- Job: slides on a fibre-optic plug. Forward, it keeps the adapter's two latch arms shut; pulled back by finger and thumb, it frees them.
- Datum: plug tip z = 0, cable toward +z.
- Housing: body 9.54 x 5.5 mm to z = 18.5, then a curved-sided neck 10.4 x 5.5, then a flange 10.4 x 6.6 at z = 21.1. A key above and a barb below, 2.5 wide, reach ±3.1 and end at z = 10.4 as the forward stop.
- Stroke 2.5 mm, ending on the flange.
- Adapter arms: 3.0 high, need 10.95 across, z = 8.0 to 10.0; each pushes outward with up to 30 N.
- Two return springs: 1.35 diameter, x = ±4.85, from z = 18.5 forward, 8.1 long at rest. About half of each lies in a 1.45 mm groove in the housing's side.
- Hooks at z = 9.2 on both sides must be reachable with a 1 mm pin.
- Limits: section 12.4 x 7.7; a cap ends at z = 7.4.
- Release pull 30 N. 400,000 a year.

The sleeve must stretch over the barb and then stop behind it: its 5.7 mm bore passes over 6.2 mm across key and barb. That calls for a ductile, unfilled plastic, so it is moulded in PA6 V0, with a core from each end.

It runs from z = 7.6, ahead of the catches, to 18.6, which leaves the 2.5 mm stroke. Outside it is 12.3 x 7.6 mm. At z = 10.4 a shoulder that faces forward meets key and barb, and a ledge at each side, facing the cable, seats the springs.

The arms' room leaves only 0.68 mm of side wall in the middle and 0.5 mm at its upper and lower edges. This wall takes the 30 N and has a 1.1 mm tool hole, so it needs a pull test. In front a full-height band keeps 0.6 mm over the key slot, where the 7.0 mm waist would leave 0.3 mm. Waist, rear lip and seven shallow flutes a side give the fingers a hold. The rear is opened to clear the housing's neck when pulled back.

The part in FreeCAD (millimetres):

```python
"""Sleeve."""

import math

import FreeCAD as App
import Part
from FreeCAD import Vector

DRAFT = 0.5
PLAY = 0.1  # a side, between mouldings that slide
NOSE_W = 9.54
CHANNEL_H = 3.0
LEAD_IN = 0.3
KEY_W = 2.5
KEY_TOP = 3.1
LATCH_ROOM = 10.95
SLEEVE_W, SLEEVE_H, WAIST_H, SIDE_R = 12.3, 7.6, 7.0, 7.0
SLEEVE_Z, SLEEVE_END, SLEEVE_TRAVEL = 7.6, 18.6, 2.5
LATCH_ROOM_END, STOP_Z = 10.0, 10.4
BAND_L, LIP_L = 3.2, 0.8
FLUTES, FLUTE_PITCH, FLUTE_R, FLUTE_DEPTH = 7, 1.0, 0.6, 0.1
TOOL_HOLE_D, TOOL_HOLE_MOUTH, TOOL_HOLE_Z = 1.1, 1.5, 9.2
BODY_H = 5.5
CORNER = 0.4
FLANGE_W = 10.4
GROOVE_D = 1.45
GROOVE_END = 18.5
SIDE_X = 4.85

X, Z = Vector(1, 0, 0), Vector(0, 0, 1)


def polygon(points):
    return Part.Face(Part.makePolygon(points + points[:1]))


def barrel(z, width, height):
    """The section of the housing's neck: two flats between curved sides."""
    x, y = width / 2 - SIDE_R + math.sqrt(SIDE_R**2 - (height / 2) ** 2), height / 2
    a, b, c, d = Vector(-x, -y, z), Vector(x, -y, z), Vector(x, y, z), Vector(-x, y, z)
    edges = [
        Part.LineSegment(a, b),
        Part.Arc(b, Vector(width / 2, 0, z), c),
        Part.LineSegment(c, d),
        Part.Arc(d, Vector(-width / 2, 0, z), a),
    ]
    return Part.Face(Part.Wire([edge.toShape() for edge in edges]))


def chamfered(z, width, height):
    """Corners of a chamfered rectangle, counterclockwise."""
    x, y = width / 2, height / 2
    return [
        Vector(x, CORNER - y, z),
        Vector(x, y - CORNER, z),
        Vector(x - CORNER, y, z),
        Vector(CORNER - x, y, z),
        Vector(-x, y - CORNER, z),
        Vector(-x, CORNER - y, z),
        Vector(CORNER - x, -y, z),
        Vector(x - CORNER, -y, z),
    ]


def drafted_sides(points, height):
    """What the draft adds around a prism: a wedge on each side, a piece of cone at each corner."""
    spread = height * math.tan(math.radians(DRAFT))
    parts = []
    for a, b in zip(points, points[1:] + points[:1]):
        outward = (b - a).cross(Z).normalize()
        top = a + Z * height
        profile = polygon([a, top, top + outward * spread])
        parts.append(profile.extrude(b - a))
        parts.append(profile.translated(b - a).revolve(b, Z, 360 / len(points)))
    return parts


def sleeve_room():
    """In front, room for the adapter's latches, the key and the barb; behind, the guide and the springs' seats"""
    guide_w, guide_h, latch = NOSE_W + 2 * PLAY, BODY_H + 2 * PLAY, LATCH_ROOM / 2
    guide = polygon(chamfered(SLEEVE_Z, guide_w, guide_h)).extrude(Z * (SLEEVE_END - SLEEVE_Z))
    key_w, key_h = KEY_W + 4 * PLAY, 2 * (KEY_TOP + PLAY)
    key = Part.makeBox(
        key_w, key_h, STOP_Z - SLEEVE_Z, Vector(-key_w / 2, -key_h / 2, SLEEVE_Z)
    )
    # A chamfer leads the sleeve over the latches
    side = [(latch + LEAD_IN, SLEEVE_Z), (latch, SLEEVE_Z + LEAD_IN), (latch, LATCH_ROOM_END)]
    channel = CHANNEL_H / 2 + PLAY
    latches = polygon(
        [Vector(x, -channel, z) for x, z in side + [(-x, z) for x, z in reversed(side)]]
    ).extrude(Vector(0, 2 * channel, 0))
    rear_l = SLEEVE_END - STOP_Z
    rear = drafted_sides(chamfered(STOP_Z, guide_w, guide_h), rear_l)
    seat = Part.makeCone(
        GROOVE_D / 2,
        GROOVE_D / 2 + rear_l * math.tan(math.radians(DRAFT)),
        rear_l,
        Vector(-SIDE_X, 0, STOP_Z),
    )
    # Room for the housing's neck when the sleeve is pulled back
    neck = barrel(SLEEVE_END, FLANGE_W + 4 * PLAY, BODY_H + 4 * PLAY).extrude(
        Z * (GROOVE_END - SLEEVE_TRAVEL - 2 * PLAY - SLEEVE_END)
    )
    # Funnels take in the springs' ends as the sleeve goes on
    funnel = Part.makeCone(
        GROOVE_D / 2, GROOVE_D / 2 + LEAD_IN, LEAD_IN, Vector(-SIDE_X, 0, SLEEVE_END - LEAD_IN)
    )
    springs = [part.rotated(Vector(), Z, angle) for part in (seat, funnel) for angle in (0, 180)]
    return guide.multiFuse([key, latches] + rear + [neck] + springs)


step, centre = (SLEEVE_H - WAIST_H) / 2, SLEEVE_W / 2 - SIDE_R
band, lip = SLEEVE_Z + BAND_L, SLEEVE_END - LIP_L

# Curved sides with their grip flutes
flutes = [
    Vector(
        centre,
        SIDE_R + FLUTE_R - FLUTE_DEPTH,
        (band + lip) / 2 + (i - (FLUTES - 1) / 2) * FLUTE_PITCH,
    )
    for i in range(FLUTES)
]
section = polygon(
    [
        Vector(centre, 0, SLEEVE_Z),
        Vector(centre, SIDE_R, SLEEVE_Z),
        Vector(centre, SIDE_R, SLEEVE_END),
        Vector(centre, 0, SLEEVE_END),
    ]
).cut([Part.Face(Part.Wire(Part.Circle(flute, X, FLUTE_R).toShape())) for flute in flutes])
curved = section.Faces[0].revolve(Vector(centre, 0, 0), Vector(0, 0, -1), 180)

# Front band, waist and rear lip
outline = [
    (SLEEVE_H / 2, SLEEVE_Z),
    (SLEEVE_H / 2, band),
    (WAIST_H / 2, band + step),
    (WAIST_H / 2, lip - step),
    (SLEEVE_H / 2, lip),
    (SLEEVE_H / 2, SLEEVE_END),
]
half = (
    polygon([Vector(0, y, z) for y, z in outline + [(-y, z) for y, z in reversed(outline)]])
    .extrude(X * SLEEVE_W)
    .common(curved)
)

# Hole for the tool that frees the hooks
hole = Part.makeCylinder(TOOL_HOLE_D / 2, SLEEVE_W / 2, Vector(0, 0, TOOL_HOLE_Z), X)
mouth = Part.makeCone(
    TOOL_HOLE_MOUTH / 2, 0, TOOL_HOLE_MOUTH / 2, Vector(SLEEVE_W / 2, 0, TOOL_HOLE_Z), -X
)
half = half.cut(hole.fuse(mouth))

sleeve = half.fuse(half.mirror(Vector(), X)).cut(sleeve_room()).removeSplitter()

result = sleeve
Part.show(result)
```
